Two engine nozzles finish the tail of our toy jet, and I'd like you to do them as one shape. Their middle is 97 mm behind the rotor centre, so each gram there costs balance.

Datum is the flat face of the foam engine pod, on the pod's axis. A foam spigot stands out of that face, 9.0 mm across at the root, 8.2 at its end and 4 long. The face itself is 18.6 mm across. A tail spine and the bay wall leave 9 mm of room either side of the axis. Nothing limits the length within 25 mm. The nozzle is glued on and will be hit when the aircraft lands tail first. It should look fluted, like folding petals. 200,000 a year.

Weight far aft decides this one. The shape holds about 2.5 cm³, which is 0.4 g in bead foam of 150 g/L; a 1 mm ABS shell of the same size would weigh about 1 g. Foam also gives way in a tail-first landing. So it is moulded in black bead foam, in a shut mould that draws along the axis.

It is 15 mm long and tapers from 17.4 mm across to about 15, inside the 18 mm room. The socket starts at 9.1 mm and narrows at the spigot's own taper, leaving 0.05 mm a side for glue. It runs on to 10.8 mm deep to save foam. Behind a shallow 0.8 mm dish, a 3.4 mm disc closes the end.

Sixteen ribs emerge from the surface and stand about 0.5 mm proud near the mouth. They narrow towards it, so they release with the draw.

The model, in FreeCAD:

```python
"""Exhaust nozzle."""

import FreeCAD as App
import Part
from FreeCAD import Vector

SPIGOT_D = 9
NOZZLE_R, NOZZLE_END_R, NOZZLE_LONG, NOZZLE_RIBS = 8.7, 7.4, 15, 16

end, bore = NOZZLE_LONG, SPIGOT_D / 2 + 0.05
profile = [(bore, 0), (NOZZLE_R, 0), (NOZZLE_END_R + 0.04, end - 0.4), (NOZZLE_END_R - 0.4, end), (NOZZLE_END_R - 1.2, end), (NOZZLE_END_R - 1.7, end - 0.8),
           (0, end - 0.8), (0, end - 4.2), (bore - 0.1 * (end - 4.2), end - 4.2)]
points = [Vector(x, 0, z) for x, z in profile]
body = Part.Face(Part.makePolygon(points + points[:1])).revolve(Vector(0, 0, 0), Vector(0, 0, 1), 360)

root = NOZZLE_END_R - 0.5
sections = []
for z, r, w in ((3, NOZZLE_R - 0.35, 1.2), (end - 2, NOZZLE_R - 0.6, 0.95)):
    corners = [Vector(root, -w, z), Vector(r, -w + 0.2, z), Vector(r, w - 0.2, z), Vector(root, w, z)]
    sections.append(Part.makePolygon(corners + corners[:1]))
petal = Part.makeLoft(sections, True, True)
petals = [petal.rotated(Vector(0, 0, 0), Vector(0, 0, 1), i * 360 / NOZZLE_RIBS) for i in range(NOZZLE_RIBS)]

result = body.multiFuse(petals).removeSplitter()
Part.show(result)
```
